The first wheel of a servo's reduction takes the motor's torque and passes it to a small steel pinion on the same axis. Heights start at the thrust face on which that pinion runs. The motor's pinion, 11 teeth of module 0.3 with a shift of +0.4, turns 8.85 mm away, its teeth from -0.2 to 1.4 mm, and pushes with 6.4 N at stall. The steel pinion offers a toothed end 3.59 mm across and 1.2 mm long, from 0 to 1.2 mm, below its full teeth. A fixed boss reaches -0.1 mm under the wheel, another wheel turns from 1.6 mm up, and fixed posts stand 7.6 mm from the axis. It turns at 3,200 rpm, greased. 50,000 a year are required.

Centre distance and module leave 59 - 11 = 48 teeth. The pinion's +0.4 shift is matched by -0.4 here, which gives a tip diameter of 14.76 mm and 0.2 mm to the posts.

The load is light: 6.4 / (1.1 x 0.3) x 2.5 is about 48 MPa at the tooth root. Brass C360 carries that without hardening and turns and hobs quickly. The blank is turned, reamed and parted off in one holding, then hobbed.

At 1.1 mm thick the wheel lies from 0.1 to 1.2 mm, wholly within the motor pinion's teeth. It stays 0.2 mm above the fixed boss and 0.4 mm below the next wheel.

The bore is a plain 3.5 mm, so the steel teeth at 3.59 mm bite into the brass and drive it without a key. Its upper edge is broken by 0.1 mm, where the pinion enters.

The model, in FreeCAD:

```python
"""Wheel 1. Heights here count from its underside, 0.1 mm above the thrust face."""

import math

import FreeCAD as App
import Part
from FreeCAD import Vector


class Gear:
    def __init__(self, module, teeth, shift, backlash):
        self.module = module
        self.teeth = teeth
        self.shift = shift
        self.backlash = backlash  # taken off each tooth's thickness

    @property
    def pitch_d(self):
        return self.module * self.teeth

    @property
    def tip_d(self):
        return self.pitch_d + 2 * self.module * (1 + self.shift)

    @property
    def root_d(self):
        return self.pitch_d - 2 * self.module * (1.25 - self.shift)


PRESSURE_ANGLE, SHIFT = 20, 0.4
WHEEL_1 = Gear(0.3, 48, -SHIFT, 0.03)
WHEEL_1_T = 1.1
WHEEL_BORE = 3.5
BREAK = 0.1


def polar(r, angle):
    return Vector(r * math.cos(angle), r * math.sin(angle), 0)


def toothed(gear):
    """The outline of an involute gear, with a tooth on +X."""
    pressure = math.radians(PRESSURE_ANGLE)
    base, root, tip = gear.pitch_d / 2 * math.cos(pressure), gear.root_d / 2, gear.tip_d / 2
    thickness = math.pi / 2 + 2 * gear.shift * math.tan(pressure) - gear.backlash / gear.module

    def flank(r, side, turn):
        roll = math.acos(base / r)
        half = thickness / gear.teeth + math.tan(pressure) - pressure - math.tan(roll) + roll
        return polar(r, turn + side * half)

    # The flanks run straight towards the centre below the base circle
    def foot(side, turn):
        return flank(base, side, turn) * (root / base)

    middle = (base + tip) / 2
    pitch = 2 * math.pi / gear.teeth
    curves = []
    for i in range(gear.teeth):
        turn = i * pitch
        curves += [
            Part.LineSegment(foot(-1, turn), flank(base, -1, turn)),
            Part.Arc(flank(base, -1, turn), flank(middle, -1, turn), flank(tip, -1, turn)),
            Part.Arc(flank(tip, -1, turn), polar(tip, turn), flank(tip, 1, turn)),
            Part.Arc(flank(tip, 1, turn), flank(middle, 1, turn), flank(base, 1, turn)),
            Part.LineSegment(flank(base, 1, turn), foot(1, turn)),
            Part.Arc(foot(1, turn), polar(root, turn + pitch / 2), foot(-1, turn + pitch)),
        ]
    return Part.Face(Part.Wire([c.toShape() for c in curves]))


wheel = toothed(WHEEL_1).extrude(Vector(0, 0, WHEEL_1_T))
wheel = wheel.cut(Part.makeCylinder(WHEEL_BORE / 2, WHEEL_1_T))

# The bore's top edge is broken
bore_top = [e for e in wheel.Edges if e.CenterOfMass.isEqual(Vector(0, 0, WHEEL_1_T), 1e-3)]
wheel = wheel.makeChamfer(BREAK, bore_top)

result = wheel
Part.show(result)
```
